Design the body tube of an 80 mm servo motor. Datum: the front face and the motor's axis, y up.

- The stator stack is 73.09 mm across and lies from 25 to 110 mm. It goes in from the rear, centres in the tube and gives it about 105 W. Its keyway, 3.1 wide and 34.8 from the axis, faces down; a 3 x 5 mm pin at 106 mm must hold 10.5 N m there.
- The end pieces meet the tube at 0 and 125 mm and are 80 mm square; keep flush with them. Their spigots are 4.5 long, for bores of 72 (front) and 74 (rear), with greased O-rings of 1.5 cord.
- Four M4 screws at each end, at (-21.5, 34.5) and each quarter turn, reach up to 9 mm in. A 2 mm dowel at (-17, -35.8) stands 3 mm into the rear face.
- Four M5 mounting screws with 8.5 mm heads pass outside, at (±31.8, ±31.8), with their key.
- The top takes a label 30 mm wide.

IP65; 20,000 a year.

The tube has to carry heat, centre the stator and seal at both ends. Its section is the same all along, so it is extruded in 6063-T6, sawn, and bored in one chucking.

The bores step up from 72 to 73 to 74 mm toward the rear. The stack drops in from there and stops on the shoulder at 25 mm. Heated to 150 °C, the 73 mm bore opens by about 0.22 mm, enough to pass the 0.09 mm of interference. The pin is pressed into a 2.98 mm hole through the underside.

Each corner is cut back 13.5 mm with a 5.5 mm radius, which clears the mounting screws' heads by about 1 mm. The wall is 3.5 mm at the middle of each side beside the stator. The M4 threads are 11 mm deep, outside the O-rings. A 20 degree ramp, 1.5 mm long, leads each O-ring in.

A flat band 31 mm wide takes the label. Four grooves, 3 wide and 2 deep, run along each side.

The part in CadQuery (millimetres):

```python
"""Housing, built about z from its front face toward the rear, y up.

STACK_Z and STATOR_PIN_Z count from the motor's mounting face, which is FLANGE_T ahead of that front face.
"""

import math
import cadquery as cq

FRAME = 80
FLANGE_T = 8
HOUSING_L = 125
HOUSING_Z = FLANGE_T
SIDE_W = 53  # each side's width between the corner recesses
RECESS_R = 5.5
SCREW_X, SCREW_Y = 21.5, 34.5  # one M4 screw a side, at each end
STOCK = 0.6  # the boring cut runs past each end by twice this
SPIGOT_L = 4.5
RAMP_L, RAMP_ANGLE = 1.5, 20  # lead-in of each bore that goes over a greased O-ring, to ISO 3601-2
DOWEL_AT = (-17, -35.8)
DOWEL_HOLE, DOWEL_DEPTH = 2.2, 4  # clearance for the 2 mm dowel
BAND_W = 31
GROOVE_W, GROOVE_PITCH, GROOVE_DEPTH = 3, 5, 2
FLUTE_W, FLUTE_DEPTH, FLUTE_AT = 1.6, 1, (35, 38)  # small grooves in the walls of the corner recesses
PROFILE_R = 0.4
FRONT_BORE = 72
STATOR_D = 73
REAR_BORE = 74
HOUSING_THREAD, HOUSING_DRILL = 11, 14  # depths of the M4 holes
STATOR_PIN_D = 3
STATOR_PIN_FIT = 0.02
STATOR_PIN_Z = 114
STACK_Z = 33
PITCH = {2: 0.4, 2.5: 0.45, 3: 0.5, 4: 0.7, 5: 0.8}


def lean(depth, angle):
    return depth * math.tan(math.radians(angle))


def polar(radius, angle):
    return radius * math.cos(math.radians(angle)), radius * math.sin(math.radians(angle))


def turned(points, angle):
    """Points (x, y), turned about the origin."""
    c, s = polar(1, angle)
    return [(x * c - y * s, x * s + y * c) for x, y in points]


def around(points, count):
    return [p for k in range(count) for p in turned(points, 360 * k / count)]


def round_piece(points):
    """A round piece about z, from half of its section (radius, z)."""
    return cq.Workplane("XZ").polyline(points).close().revolve(360, (0, 0, 0), (0, 1, 0))


def bore(profile):
    """All that a boring tool takes out, from the profile that it leaves."""
    (r0, z0), (r1, z1) = profile[0], profile[-1]
    past = 2 * STOCK
    return round_piece([(0, z0 - past), (r0, z0 - past), *profile, (r1, z1 + past), (0, z1 + past)])


def tapped_hole(d, depth, thread):
    """A blind hole along +z at the thread's diameter, with the rest of its tap drill."""
    core = (d - PITCH[d]) / 2
    return round_piece([(0, 0), (d / 2, 0), (d / 2, thread), (core, thread), (core, depth), (0, depth + lean(core, 20))])


def blind_hole(d, depth):
    return round_piece([(0, 0), (d / 2, 0), (d / 2, depth), (0, depth + lean(d / 2, 20))])


def from_rear(tool):
    """A tool along +z from the front face, turned to enter the rear face."""
    return tool.rotate((0, 0, 0), (1, 0, 0), 180).translate((0, 0, HOUSING_L))


SHIELD_SCREWS = around([(-SCREW_X, SCREW_Y)], 4)
RAMP = lean(RAMP_L, RAMP_ANGLE)


def housing_points():
    """The extruded section's outline: a flat band and two grooves each side of it, and fluted corner recesses."""
    top, edge = FRAME / 2, SIDE_W / 2
    eighth = []
    for start in (BAND_W / 2, BAND_W / 2 + GROOVE_PITCH):
        eighth += [(top, start), (top - GROOVE_DEPTH, start), (top - GROOVE_DEPTH, start + GROOVE_W), (top, start + GROOVE_W)]
    eighth.append((top, edge))
    for at in reversed(FLUTE_AT):
        eighth += [(at + FLUTE_W / 2, edge), (at + FLUTE_W / 2, edge - FLUTE_DEPTH), (at - FLUTE_W / 2, edge - FLUTE_DEPTH), (at - FLUTE_W / 2, edge)]
    return around([*eighth, (edge, edge), *[(y, x) for x, y in reversed(eighth)]], 4)


HOUSING_BORE = [
    (FRONT_BORE / 2 + RAMP, 0), (FRONT_BORE / 2, RAMP_L), (FRONT_BORE / 2, STACK_Z - HOUSING_Z), (STATOR_D / 2, STACK_Z - HOUSING_Z),
    (STATOR_D / 2, HOUSING_L - 3 * SPIGOT_L), (REAR_BORE / 2, HOUSING_L - 2.5 * SPIGOT_L), (REAR_BORE / 2, HOUSING_L - RAMP_L), (REAR_BORE / 2 + RAMP, HOUSING_L)]

# only the inner corners of the recesses lie within this square
reach = SIDE_W / 2 + 0.5
recess_corners = cq.selectors.BoxSelector((-reach, -reach, -1), (reach, reach, 1))
points = housing_points()
profile = (
    cq.Sketch()
    .polygon([*points, points[0]])
    .vertices(-recess_corners)
    .fillet(PROFILE_R)
    .reset()
    .vertices(recess_corners)
    .fillet(RECESS_R)
    .reset()
)

hole, dowel_hole = tapped_hole(4, HOUSING_DRILL, HOUSING_THREAD), blind_hole(DOWEL_HOLE, DOWEL_DEPTH)
housing = cq.Workplane("XY").placeSketch(profile).extrude(HOUSING_L).cut(bore(HOUSING_BORE))
for x, y in SHIELD_SCREWS:
    housing = housing.cut(hole.translate((x, y, 0))).cut(from_rear(hole).translate((x, y, 0)))
housing = housing.cut(from_rear(dowel_hole).translate((*DOWEL_AT, 0)))
stator_pin_hole = (
    cq.Workplane("XZ")
    .center(0, STATOR_PIN_Z - HOUSING_Z)
    .circle((STATOR_PIN_D - STATOR_PIN_FIT) / 2)
    .extrude(FRAME / 2)
)

result = housing.cut(stator_pin_hole)
```
